A robot's hollow base stands on a steel floor plate. Its underside is open for fitting a motor and cables, and this part closes that opening.

Datum: the base's vertical axis, x forward, heights from the floor.
- The opening runs from 135.5 mm ahead to 158.5 mm behind, and 135.5 mm to each side, with its corners cut off.
- Round it lies a flat face, 17 mm wide, 10 mm above the floor and looking down. The recess ends there.
- Eight M5 threads in that face: (144, ±100), (100, ±144), (-100, ±144), (-167, ±55).
- A soft seal, held to 1 mm by washers, lies between.
- Cap screw heads are 5 mm high, and nothing may touch the floor.
- IP67: 1 m of water, 9.8 kPa, from outside.
- Coolant can creep beneath the base.
- 1,500 a year.

The height budget comes first. Of the 10 mm above the floor, the seal takes 1 and the screw heads 5, which leaves 4. A 3 mm plate keeps the heads 1 mm clear.

It must also stay flat enough to seal. Over the 271 mm span, 9.8 kPa bends 3 mm of steel by about 0.0045 × q × a⁴ / D = 0.5 mm, inward. Aluminium would bend three times as far, so I choose S235, zinc-plated all over against coolant.

The outline follows the opening with 16 mm of overlap, which leaves 1 mm to the recess all round. Overall it is 326 by 303 mm. Eight plain 5.5 mm holes take the screws.

A flat outline with holes is a laser job: no tool, and no bending or machining after it.

CAD program (CadQuery, mm):

```python
"""Bottom plate."""

import cadquery as cq

CLEARANCE = {5: 5.5}
WALL = 7
PLATE = 3  # flat covers
FOAM_STOP = (5.3, 10, 1)  # the thin covers are drawn down onto washers that lie in their gaskets
COVERED = PLATE + FOAM_STOP[2]

COLUMN = [(127, -110), (127, 110), (110, 127), (-110, 127), (-127, 110), (-127, -110), (-110, -127), (110, -127)]
COLUMN_R = 16
UNDERSIDE = 10
BOTTOM_HOLE = [*COLUMN[:5], (-150, 60), (-150, -60), *COLUMN[5:]]
BOTTOM_HOLE_R = COLUMN_R - WALL - 0.5
BOTTOM_SCREWS = [(x, way * y) for x, y in ((144, 100), (100, 144), (-100, 144), (-167, 55)) for way in (1, -1)]

result = (
    cq.Workplane("XY", origin=(0, 0, UNDERSIDE - COVERED))
    .polyline(BOTTOM_HOLE)
    .close()
    .offset2D(BOTTOM_HOLE_R + 16)
    .extrude(PLATE)
    .pushPoints(BOTTOM_SCREWS)
    .circle(CLEARANCE[5] / 2)
    .cutThruAll()
)
```
